This part carries all the ribs of a parasol at the top of its shaft. Zero is the shaft's axis at the height of the rib pivots.

The shaft is 17.9 mm, with a 4 mm cross hole at -14.75 for a peg 3.9 x 29.5 that also has to hold your part. There are 32 ribs at 11.25 degrees, strung on one 1.2 mm cord that forms a ring of 25 mm radius. Each rib head is 2.2 mm wide, reaches 3 mm inward of the cord, 2 mm above and 2.5 mm below it, and swings from 13 degrees below horizontal to almost straight down. Each pulls with about 4 N.

A cap rests on your top face at 15; its hollow is 56 mm wide there. A paper seal is pasted on your upper side within 20 mm of the axis and needs room for a fold outside that. Damp is normal. Quantity: 5,000 a year.

Thirty-two slots on a 25 mm pivot radius leave little wood, so I want a close-grained one: maple, turned, then slotted by indexing and oiled, with the glue faces left bare.

The slots are 2.8 mm wide, which gives each head 0.6 mm of play for tolerance and damp. The teeth between them are 2.1 mm thick at the pivot and 1.4 mm at the root. The slots open downward, since the ribs swing that way, and stop 2.5 mm under the disc's top. That roof ties the teeth together and gives the paper a face to be pasted on.

A groove 1.5 mm wide, with its floor at 24.4 mm radius, seats the cord. The disc is 54 mm across. Below it a 30 mm neck hides the 29.5 mm peg, and above it the same diameter rises to 15 mm as the cap's seat.

The part in CadQuery (millimetres):

```python
"""Top hub."""

import cadquery as cq

RIBS = 32
PIVOT_R = 25
CORD_D = 1.2
EDGE = 1
BORE = 18
HUB_D, NECK_D, TEETH_H = 54, 30, 5.5
SLOT_W, SLOT_ROOT, SLOT_DEPTH, GROOVE_W = 2.8, 20, 10, 1.5
HUB_NECK, HUB_TOP, HUB_BEVEL, CROWN_H = 24, 7, 3, 15
PEG_HOLE = 4
PITCH = 360 / RIBS
HUB_PEG = -(HUB_NECK + TEETH_H) / 2
GROOVE_R = PIVOT_R - CORD_D / 2
HUB_NECK_SIDE = [(NECK_D / 2 - EDGE, -HUB_NECK), (NECK_D / 2, EDGE - HUB_NECK), (NECK_D / 2, -TEETH_H),
                 (HUB_D / 2 - EDGE, -TEETH_H), (HUB_D / 2, EDGE - TEETH_H)]
HUB_CROWN_SIDE = [(HUB_D / 2, HUB_TOP - HUB_BEVEL), (HUB_D / 2 - HUB_BEVEL, HUB_TOP), (NECK_D / 2, HUB_TOP), (NECK_D / 2, CROWN_H)]


def slotted_hub(outline, way):
    """A turned hub with a groove for its pivot ring and a slot for each rib, open toward way along z."""
    body = cq.Workplane("XZ").polyline(outline).close().revolve(360, (0, 0, 0), (0, 1, 0))
    groove = (
        cq.Workplane("XY", origin=(0, 0, -GROOVE_W / 2))
        .circle(HUB_D)
        .circle(GROOVE_R)
        .extrude(GROOVE_W)
    )
    slots = (
        cq.Workplane("XY", origin=(0, 0, way * TEETH_H))
        .polarArray(HUB_D / 2, PITCH / 2, 360, RIBS)
        .slot2D(HUB_D - 2 * SLOT_ROOT, SLOT_W)
        .extrude(-way * SLOT_DEPTH)
    )
    return body.cut(groove).cut(slots)


hub = slotted_hub([(BORE / 2, -HUB_NECK), *HUB_NECK_SIDE, *HUB_CROWN_SIDE, (BORE / 2, CROWN_H)], -1)
peg_hole = (
    cq.Workplane("XZ", origin=(0, 0, HUB_PEG))
    .circle(PEG_HOLE / 2)
    .extrude(HUB_D / 2, both=True)
)

result = hub.cut(peg_hole)
```
